- Front half of a long hollow drive shaft in a robot's forearm: 3,000 rpm, 26 N·m at peak.
- Distances run rearward from the apex of the bevel gear it drives.
- Gear: bore 25 mm, from 23 to 49.5, with a key 5 wide and 18 long.
- Bearing: 25 mm bore, from 50 to 70.6. Behind it, to 77, a lip seal for a 28 mm shaft.
- Rear half: a tube of 17.4 mm bore with a 23.04 mm spigot, 24.5 long; its shoulder is at 478.5.
- A solid 15 mm shaft turns inside at its own speed. A drawn-cup needle bearing, 15 × 21 × 16, must steady it near mid-length, and a 21 × 5 seal keeps oil out at the gear's end.
- From 160 rearward it runs inside a turning tube of 31.75 mm bore.
- One per robot, 1,500 a year.

Between a 15 mm shaft and a 31.75 mm bore there is little room, so this is a drawn 42CrMo4 tube, 28.575 mm outside and 17.4 inside. That leaves 1.6 mm to the outer tube and 1.2 to the inner shaft.

Making the long shaft in two halves puts the needle bearing within reach: its seat lies just beyond the 25 mm deep socket for the rear tube. The 0.04 mm press fit there carries roughly 100 N·m at a friction of 0.12, against 26.

At the gear's end the diameters step down: a 28 mm land for the lip seal, a bearing seat 0.012 over 25, then a sliding seat for the gear. The keyseat is only 2.5 mm deep and leaves 1.3 mm of wall, where the shear is about 28 MPa. It ends before the inner seal's seat begins.

Both ends are turned in a collet. The seal's land is hardened, then ground with the bearing seats and the socket.

The model, in CadQuery:

```python
"""A6 quill. It stands along z with the gear's end up; the gear's apex is at z = 828.5, and the brief's distances run down from there."""

import cadquery as cq

FOREARM_LENGTH = 1100
CROSS_X = {"A6": -271.5}
BEARING_GRIP = 0.012
RING_GRIP = 0.02
SLIDE_PLAY = 0.01  # comes off a shaft (h6) where a hub or a floating bearing slides on
BEARINGS = {"3205": {"bore": 25, "between": 34, "d": 52, "width": 20.6}}
WRIST_SEALS = {15: (21, 5)}  # shaft: outside, width
BEVEL_KEY_Z = 40.5
BEARING_Z = {25: 50}
COLLAR_Z = BEARING_Z[25] + BEARINGS["3205"]["width"]
KEY_W = 5
KEY_DEPTH = {25: 2.5}
BEVEL_KEY = {25: 18}
SHAFT_BORE = {"A6": 17.4}
APEX_X = {axis: FOREARM_LENGTH + x for axis, x in CROSS_X.items()}
QUILL_X = 350
QUILL_D = 28.575
QUILL_LAND = 28
QUILL_SOCKET = 23
QUILL_DEPTH = 25
NEEDLE_D = 21
NEEDLE_W = 16


def geared_nose(collar):
    """From a shaft's end at the apex: the gear's seat, the bearing's seat, and the collar that the lip seal runs on."""
    r, seat, low, high = (25 - SLIDE_PLAY) / 2, (25 + BEARING_GRIP) / 2, BEARING_Z[25], COLLAR_Z
    return [(12, 25), (r, 25.5), (r, low - 1), (seat, low), (seat, high), (collar / 2 - 0.3, high), (collar / 2, high + 0.8)]


def seal_seat(end, bore):
    """In the upper end of a hollow shaft, for the seal round the 15 mm shaft inside it."""
    d, width = WRIST_SEALS[15]
    return [(d / 2 + 0.3, end), (d / 2, end - 0.5), (d / 2, end - width), (bore / 2, end - width)]


QUILL_END, NEEDLE_X = APEX_X["A6"] - 25, QUILL_X + QUILL_DEPTH
QUILL_PROFILE = [(QUILL_D / 2, QUILL_X), (QUILL_D / 2, QUILL_END - 61), (QUILL_LAND / 2 + 0.15, QUILL_END - 60), (QUILL_LAND / 2, QUILL_END - 60),
                 *[(r, APEX_X["A6"] - z) for r, z in geared_nose(QUILL_LAND)[::-1]], *seal_seat(QUILL_END, SHAFT_BORE["A6"]),
                 (SHAFT_BORE["A6"] / 2, NEEDLE_X + NEEDLE_W), ((NEEDLE_D - RING_GRIP) / 2, NEEDLE_X + NEEDLE_W), ((NEEDLE_D - RING_GRIP) / 2, NEEDLE_X + 0.8),
                 (NEEDLE_D / 2 + 0.3, NEEDLE_X), (QUILL_SOCKET / 2, NEEDLE_X), (QUILL_SOCKET / 2, QUILL_X + 0.5), (QUILL_SOCKET / 2 + 0.3, QUILL_X)]

keyseat = (
    cq.Workplane("YZ", origin=(25 / 2 - KEY_DEPTH[25], 0, APEX_X["A6"] - BEVEL_KEY_Z))
    .slot2D(BEVEL_KEY[25], KEY_W, 90)
    .extrude(KEY_DEPTH[25])
)

result = (
    cq.Workplane("XZ")
    .polyline(QUILL_PROFILE)
    .close()
    .revolve(360, (0, 0, 0), (0, 1, 0))
    .cut(keyseat)
)
```
